At each end of a motor's rotor core this part clamps the stacked sheets and gives the magnets' glass bandage a place to end. From the core's end face and the shaft axis: the core is 99 mm across, and its magnets reach 107.4 mm. Four 4 mm rivets on an 86 mm circle pull the stack together, with heads 7 mm wide and 2.4 mm high. The bandage is 0.5 mm thick, and a shrunk ring of 106.5 mm bore must hold its edge. Fixed parts begin 5.3 mm from the core inside radius 46 mm, and the stator's bore is 110 mm. The shaft is 60 mm at most; speed is 3,000 rpm, and balancing needs somewhere to add weight. Yearly need: 16,000.

Two jobs at different radii give it an L section: a flat web for the rivets and a rim for the bandage. It is turned from 6061-T6 tube, non-magnetic so that it does not short the magnets' field at their ends, and then drilled.

The web is 4 mm thick, but each rivet head sinks into a 9 mm counterbore with 2 mm left under it. The heads then end 4.4 mm from the core, 0.9 mm short of the fixed parts. The rim stands 9 mm high outside a 99 mm bore, where balancing putty can sit.

Outside, the surface is flush with the magnets for 2 mm, then slopes down to radius 52.75 mm. With 0.5 mm of bandage on it, that bed comes level with the shrunk ring's bore. The last 1.5 mm is a land 106.6 mm across, which gives the ring 0.1 mm of grip.

The model, in CadQuery:

```python
"""Rotor end plate."""

import cadquery as cq

CORE_D = 99
MAGNET_T = 4.2
RODS = 4
ROD_PCD = 86
ROD_HOLE_D = 4.1
ROD_SINK_D = 9
PLATE_ID, PLATE_T, PLATE_WEB, RIM_ID, RIM_H, RIM_LAND = 73, 4, 2, 99, 9, 1.5
ROTOR_R = CORE_D / 2 + MAGNET_T
RIM_SEAT_R = 52.75
SLOPE_FROM = 2
RING_ID = 106.5
RING_GRIP = 0.1

BED = [(ROTOR_R, 0), (ROTOR_R, SLOPE_FROM), (RIM_SEAT_R, PLATE_T), (RIM_SEAT_R, RIM_H - RIM_LAND)]
RIM_R = (RING_ID + RING_GRIP) / 2
PLATE_OUTSIDE = [*BED, (RIM_R, RIM_H - RIM_LAND), (RIM_R, RIM_H - 0.3), (RIM_R - 0.3, RIM_H)]

plate = (
    cq.Workplane("XZ")
    .polyline([(PLATE_ID / 2, 0), *PLATE_OUTSIDE, (RIM_ID / 2, RIM_H), (RIM_ID / 2, PLATE_T), (PLATE_ID / 2, PLATE_T)])
    .close()
    .revolve(360, (0, 0, 0), (0, 1, 0))
    .copyWorkplane(cq.Workplane("XY", origin=(0, 0, PLATE_T)))
    .polarArray(ROD_PCD / 2, 0, 360, RODS)
    .cboreHole(ROD_HOLE_D, ROD_SINK_D, PLATE_T - PLATE_WEB)
)

result = plate
```
